The filter basket of a pool robot lifts out upward. Water enters through its floor, which is a separate door, and leaves through filter panels on all four sides.

Datum: basket's middle; z from the pool floor.
- Room at the top (z = 254): 166 x 278 mm. Guide ribs at y = ±121.2 near the bottom (z = 27.5), ±122 at z = 55. The door takes z = 27.5 to 30.
- Panels: 8.5 thick, 221 high, standing against the walls; they slide in from above.
- A rim closes the top with four 2.9 mm screws at (±40, ±130.4).
- The door swings on two 3 mm pins at x = -62, z = 26, from y = ±100 to ±120. Its 21 mm wide catch hooks over an edge on the rear wall at z = 58.
- Load: 2 kg of wet debris.
- Chlorinated water; 40,000 a year.

PP is light, tough and indifferent to chlorine, and the basket is moulded in one piece, with four slides for the windows.

- At the top it measures 142 x 252 mm. Its 2.5 mm walls lean in by 0.023, to 131.7 x 241.7 at the bottom, so it enters the guide ribs easily, lifts out freely and leaves the mould.
- Each wall is one large window, 192 mm high. The panels filter; the basket is only their frame.
- A ledge carries the panels' feet, and a 2 mm kerb holds them 8.9 mm from the wall, so they can't fall inward. Inside the kerb the floor is open, 105 x 215 mm, for debris to drop out.
- The rear window leaves a tongue standing up to z = 58 for the door's catch.
- Two hinge leaves a side grip each pin in 2.96 mm holes.
- A 2.5 mm flange round the top has four bosses for the rim's screws.

CAD program (CadQuery, mm):

```python
"""Basket."""

import math
import cadquery as cq

WALL = 3
DRAFT = 0.75
SLOPE = math.tan(math.radians(DRAFT))  # usual draft
LATCH_PIN_D = 3
LATCH_PIN_L = 20
BASKET_L = 142
BASKET_W = 252
BASKET_BOTTOM = 30
BASKET_TOP = 254
BASKET_SLOPE, BASKET_WALL = 0.023, 2.5
DOOR_PIVOT = (-62, BASKET_BOTTOM - 4)
DOOR_HINGE_Y = 100
KEEPER_Z = 58
CATCH_W = 22
PANEL_DEEP = 8.5
S29 = (2.9, 2.3, 3.3, 6.5)


def drafted(size, root, tip, slope=SLOPE, grow=0.0):
    """A block with rounded corners, drawn from root to tip; it shrinks on the way by slope."""
    length, width, r = size

    def section(z):
        g = grow - slope * abs(z - root)
        return (
            cq.Sketch()
            .rect(length + 2 * g, width + 2 * g)
            .vertices()
            .fillet(max(r + g, 0.3))
            .moved(cq.Location((0, 0, z)))
        )

    return cq.Workplane("XY").placeSketch(section(root), section(tip)).loft(ruled=True)


def basket_outline(z):
    """Length, width and corner radius of the basket at height z."""
    x, y = (size - 2 * BASKET_SLOPE * (BASKET_TOP - z) for size in (BASKET_L, BASKET_W))
    return x, y, 2.8


def basket_screws():
    return [(a * 40, b * (BASKET_W / 2 + 4.4)) for a in (1, -1) for b in (1, -1)]


def hinge_plate(y):
    """A leaf of the door's hinge, WALL thick; its outline is given about the pivot."""
    u, v = DOOR_PIVOT
    side = (
        cq.Sketch()
        .polygon([(-3.6, 5), (-3.5, -3.5), (3.5, -3.5), (3.6, 5), (-3.6, 5)])
        .vertices("<Y")
        .fillet(3.3)
    )
    root, tip = WALL / 2, WALL / 2 - 0.009 * 9
    leaf = (
        cq.Workplane("YZ", origin=(u, y, v))
        .polyline([(-root, 5), (-tip, -4), (tip, -4), (root, 5)])
        .close()
        .extrude(20, both=True)
    )
    return cq.Workplane("XZ", origin=(u, y, v)).placeSketch(side).extrude(3, both=True).intersect(leaf)


def basket_body():
    top, low = basket_outline(BASKET_TOP), basket_outline(BASKET_BOTTOM)
    rim = (
        cq.Workplane("XY", origin=(0, 0, BASKET_TOP - 2.5))
        .box(BASKET_L + 10, BASKET_W + 18, 2.5, centered=(True, True, False))
        .edges("|Z")
        .fillet(6)
    )
    bosses = (
        cq.Workplane("XY", origin=(0, 0, BASKET_TOP - 9))
        .pushPoints(basket_screws())
        .circle((S29[3] - 0.5) / 2)
        .extrude(8, taper=-DRAFT)
    )
    screw_holes = (
        cq.Workplane("XY", origin=(0, 0, BASKET_TOP - 10))
        .pushPoints(basket_screws())
        .circle(S29[1] / 2)
        .extrude(11)
    )
    body = (
        drafted(top, BASKET_TOP, BASKET_BOTTOM, BASKET_SLOPE)
        .union(rim)
        .union(bosses)
        .cut(drafted(top, BASKET_TOP + 0.01, BASKET_BOTTOM + 2.5, BASKET_SLOPE, -BASKET_WALL))
        # the panels stand behind this kerb
        .union(drafted(low, BASKET_BOTTOM + 1, BASKET_BOTTOM + 8, SLOPE, -BASKET_WALL - PANEL_DEEP - 0.4))
    )
    for middle in (WALL / 2, LATCH_PIN_L - WALL / 2):
        for hand in (1, -1):
            body = body.union(hinge_plate(hand * (DOOR_HINGE_Y + middle)))
    return body.cut(
        drafted(low, BASKET_BOTTOM - 1, BASKET_BOTTOM + 9, SLOPE, -BASKET_WALL - PANEL_DEEP - 2.4)
    ).cut(screw_holes)


def basket_windows():
    """Rear, with the keeper for the door's catch, front, right and left."""
    sill, head = BASKET_BOTTOM + 12, BASKET_TOP - 20

    def window(half):
        return [(2 - half, sill), (half - 2, sill), (half + 1, head), (-half - 1, head)]

    long = window(BASKET_W / 2 - 22)
    keeper = [
        (-CATCH_W, sill),
        (-CATCH_W / 2 - 3, KEEPER_Z),
        (CATCH_W / 2 + 3, KEEPER_Z),
        (CATCH_W, sill),
    ]
    rear = cq.Workplane("YZ", origin=(58, 0, 0)).polyline([long[0], *keeper, *long[1:]]).close().extrude(62)
    front = cq.Workplane("YZ", origin=(-120, 0, 0)).polyline(long).close().extrude(62)
    sides = cq.Workplane("XZ").polyline(window(BASKET_L / 2 - 22)).close().extrude(180, both=True)
    return rear, front, sides


door_pin_holes = (
    cq.Workplane("XZ")
    .center(*DOOR_PIVOT)
    .circle((LATCH_PIN_D - 0.04) / 2)
    .extrude(180, both=True)
)

basket = basket_body()
for opening in basket_windows():
    basket = basket.cut(opening)

result = basket.cut(door_pin_holes)
```
